Up to 100 m of spare cable hangs on a steel post behind our vehicle. Two equal blocks, 140 mm apart in height, hold the post to the hull's flat rear plate. Please design the block.

The post is a 50 mm tube, upright, with its axis 33 mm from the plate. At each block the plate has two M8 threads, 36 mm to either side of the axis. The post is dropped in from above and must be easy to take out again, without loosening the blocks.

The cable weighs an estimated 80 kg and hangs about 170 mm behind the post. That makes 135 N·m, so one block is pulled off the plate with about 1 kN and the other is pressed on. Each also carries about 0.5 kN downward. It stands in the open and is hosed down. Six a year.

The post must lift out while the block stays, so the block is a closed ring and not a split clamp. It is milled from aluminium 6061-T6, 92 × 71 mm and 30 high, and painted.

The bore is 50.5 mm, a loose fit for a 50 mm tube. An M8 thread in the rear face meets the bore, and a set screw there clamps the post. The wall at that point is 12.75 mm, which gives the thread its length. The post's weight hangs on these screws, so they must be tight.

Two 9 mm holes run through the full 71 mm, 36 mm either side of the axis, for long M8 screws into the plate. They pass the bore with 6.25 mm of metal between. Of the 1 kN pull each screw takes 0.5 kN. The 0.5 kN downward acts 33 mm from the plate and tips the block about its lower edge, 15 mm below the screws: 0.5 × 33 / 15 = 1.1 kN, or 0.55 kN more on each. That makes about 1.05 kN a screw, still little for an M8.

Toward the plate 7.75 mm remain behind the bore. The bore has a lead-in at the top, where the post enters. Both blocks are the same piece.

CAD program (CadQuery, mm):

```python
"""Post block."""

import cadquery as cq

CLEAR = {3: 3.4, 4: 4.5, 5: 5.5, 6: 6.6, 8: 9, 10: 11, 12: 13.5, 16: 17.5}
LEAD = 0.5
HULL_REAR = 515
POST_Y = 548
POST_D = 50
POST_SCREW_X = 36

back = HULL_REAR - POST_Y
bore = POST_D + 0.5

block = (
    cq.Workplane("XY", origin=(0, back, 0))
    .box(92, 38 - back, 30, centered=(True, False, False))
    .edges("|Z")
    .fillet(4)
)

# A bore for a fit, with its lead-in.
block = (
    block.faces(">Z")
    .workplane(origin=(0, 0, 30))
    .cskHole(bore, bore + 2 * LEAD, 90)
)

front = cq.Workplane("XZ", origin=(0, 38, 15))
block = (
    block.copyWorkplane(front)
    .pushPoints([(-POST_SCREW_X, 0), (POST_SCREW_X, 0)])
    .circle(CLEAR[8] / 2)
    .cutBlind(38 - back)
    .copyWorkplane(front)
    .circle(8 / 2)
    .cutBlind(16)
)

result = block
```
